A warehouse robot lifts totes on two scissors, and this is the scissor arm that turns on the frame. Its foot runs on a 16 mm pin, in a flanged bush 18 mm outside and 12 long. At 200 mm it holds the 12 mm stud of the centre pin on which the other arm turns. At 400 mm it carries a track roller with an M10 x 1 stud, 15 mm long.

The roller runs under a rail whose underside passes 15 mm above the roller's axis. The arm swings between 11° and 51° from level. The other arm and a frame stand run close beside it, so nothing may stand out from its faces. With a tote aboard and someone leaning on the rail, the roller end sees 620 N vertically with the arm fully raised; a sideways push gives 470 N there. Hands can reach it. Yearly need: 2,000.

I make it a flat bar of S355, laser-cut and faced to 15 mm, which gives the roller's stud its full thread. The pin holes are reamed and the roller's hole tapped in one set-up, so the three axes stay parallel.

The arm is widest where it bends most: 42 mm at the crossing, 30 at the foot, 26 at the head. The head's 13 mm radius passes 2 mm under the rail. The foot keeps 6 mm of metal round the bush.

Vertically, 620 N × 200 mm × cos 51° is 78 Nm, only 18 MPa at the crossing. Sideways is harder: 470 × 200 = 94 Nm on (42 − 12) × 15²/6 = 1,125 mm³ gives 84 MPa. Beyond the crossing the other arm shares the load, and how well it relieves the foot is to be tested. Edges are broken for hands.

The model, in build123d:

```python
"""Outer link."""

import math
from build123d import *

FRONT = (1, 0, 0)
UP = (0, 0, 1)
DOWN = (0, 0, -1)
BELOW = (Align.CENTER, Align.CENTER, Align.MAX)
LEAD_IN = 0.5
LINK_L = 400
LINK_T = 15
LINK_R = (15, 21, 13)  # half width at foot, crossing and head
PIN_D = 16
STUD_D = 12
ROLLER_STUD = 10


def at(x, y, z, out=UP, along=None):
    """A place whose z points along out."""
    return Plane((x, y, z), x_dir=along or ((0, 1, 0) if out[0] else FRONT), z_dir=out).location


def holes(places, d, depth, lead_in=0):
    with Locations(*places):
        Cylinder(d / 2, depth, align=BELOW, mode=Mode.SUBTRACT)
        if lead_in:
            Cone(d / 2, d / 2 + lead_in, lead_in, align=BELOW, mode=Mode.SUBTRACT)


def seats(points, d, thickness):
    """Holes through a plate, with a lead-in at both faces: reamed for bush and pin, tapped for the roller's stud and drawn there at the thread's outside diameter."""
    holes([at(x, y, thickness) for x, y in points], d, thickness, LEAD_IN)
    holes([at(x, y, 0, DOWN) for x, y in points], d, thickness, LEAD_IN)


foot = PIN_D + 2
crossing = STUD_D
head = ROLLER_STUD

stations = list(zip((0, LINK_L / 2, LINK_L), LINK_R))
flank = []
for (x0, r0), (x1, r1) in zip(stations, stations[1:]):
    lean = (r0 - r1) / (x1 - x0)
    flank += [(x + r * lean, r * math.sqrt(1 - lean ** 2)) for x, r in ((x0, r0), (x1, r1))]
with BuildPart() as bar:
    with BuildSketch():
        with BuildLine():
            Line(*flank[:2])
            RadiusArc(*flank[1:3], LINK_R[1])
            Line(*flank[2:])
            mirror(about=Plane.XZ)
            for (x, y), tip in ((flank[0], -LINK_R[0]), (flank[3], LINK_L + LINK_R[2])):
                ThreePointArc((x, y), (tip, 0), (x, -y))
        make_face()
    extrude(amount=LINK_T, dir=UP)
    for (x, _), d in zip(stations, (foot, crossing, head)):
        seats([(x, 0)], d, LINK_T)

result = bar.part
```
